On the end of a motor shaft that turns at 3100 rpm, a small hub has to carry an optical code disc and the bearing of a thin tube that runs through the shaft. From the shaft's end, a 25.01 mm journal with flats 23.2 apart reaches down to a circlip that ends 3.55 below; the disc, 48 across with a 25 mm bore, lies with its underside 1.0 above, read from below by a head that starts at radius 20. The bearing is 15 x 21 x 4 and starts at 0.5 above, a magnet on the tube begins at 5.0, and hub, disc and bearing must come off together for repair; the place is dry and closed, and 1,500 are made a year.

Everything here is round and must run true, so I turn it from bar. 7075 is light on the fast shaft and holds a small thread better than softer alloys.

The bore is 25.04, a close sliding fit, and 3.2 deep. It ends at a web only 0.5 thick, which stops on the shaft's end and so sets the disc's height without adjustment. For that the foot must stay off the circlip, and it ends 0.35 above it. A bore 3.5 deep would leave only 0.05, and the usual 0.1 either way on a turned length could then set the foot down there before the web lands. The same web is the floor of the bearing's seat. That seat is 20.995 for a 21 mm ring: a very light press, since the tube loads the bearing hardly at all and a tight one would pinch its thin ring. But on 21 mm aluminium outgrows steel by about 0.00024 mm a degree, so the 0.005 of press is gone once the hub is some 21 degrees warmer, as it will be beside the motor. The press alone doesn't hold the ring then, so I also set it in a thin film of low-strength retaining compound, kept away from the balls. That cures before the hub goes onto the shaft, and a worn bearing can still be pressed out.

Outside, the foot is 32 across and gives the disc a shoulder 3.5 wide to be glued on, while a 24.96 pilot centres it. The foot stays 4 mm clear of the reading head. One M2 set screw goes through the 3.5 mm wall onto a flat of the shaft, so the hub can't slip and comes off again.

The model, in FreeCAD:

```python
"""Large encoder hub. z = 0 lies 10.5 below the shaft's end, and +z points away from the shaft."""

import FreeCAD as App
import Part
from FreeCAD import Vector

SLIP = 0.04
PRESS = 0.005  # interference of the tube's bearing in its hub, M6; a warm hub loses it, so retaining compound holds the ring too
HUB_SEAT = (7.3, 10.5)  # from and to; the foot stays 0.35 clear of the circlip, so that the web lands first
CODE_DISC = (11.5, 12)
TUBE_BEARING = (11, 15)
HUB_WALL = 3.5

bearing = (6005, 25, 47, 12, 32)  # number, bore, outside, width, inner ring
tube_bearing = (6702, 15, 21, 4, 17)  # as bearing
journal = bearing[1]


def steps(start, *lands):
    """(diameter, z) corners of a stepped surface; each land is (diameter, where it ends)."""
    ends = [start, *(z for _, z in lands)]
    return [(d, z) for (d, _), span in zip(lands, zip(ends, ends[1:])) for z in span]


def contour(outside, inside, edge):
    """The closed half section of a round piece, with a lead-in at every square outer corner."""
    corners, points = [Vector(d / 2, 0, z) for d, z in [*outside, *inside[::-1]]], []
    for before, here, after in zip([corners[-1], *corners], corners, [*corners[1:], corners[0]]):
        come, go = here - before, after - here
        size = min(edge, 0.3 * come.Length, 0.3 * go.Length)
        come.normalize()
        go.normalize()
        if go.cross(come).y > 0.95:
            points += [here - come * size, here + go * size]
        else:
            points.append(here)
    return points


def spin(section):
    """Revolves a half section about Z."""
    face = Part.Face(Part.makePolygon([*section, section[0]]))
    return face.revolve(Vector(0, 0, 0), Vector(0, 0, 1), 360)


def encoder_hub_section():
    """Sits on the shaft's end; the code disc lies on its shoulder, and the wire tube's bearing in its mouth."""
    (foot, shaft_end), (floor, top), seat = HUB_SEAT, TUBE_BEARING, tube_bearing[2]
    return contour(steps(foot, (journal + 2 * HUB_WALL, CODE_DISC[0]), (seat + 4 - SLIP, top)),
                   steps(foot, (journal + SLIP, shaft_end), (seat - 1.5, floor), (seat - PRESS, top)), 0.2)


def encoder_hub_hole():
    """The set screw's hole, M2, through the wall on the -X side."""
    d, clear = 2, 1
    mouth = Vector(-journal / 2 - HUB_WALL - clear, 0, HUB_SEAT[1] - 1.5)
    return Part.makeCylinder(d / 2, clear + HUB_WALL + 0.5, mouth, Vector(1, 0, 0))


result = spin(encoder_hub_section()).cut(encoder_hub_hole())
Part.show(result)
```
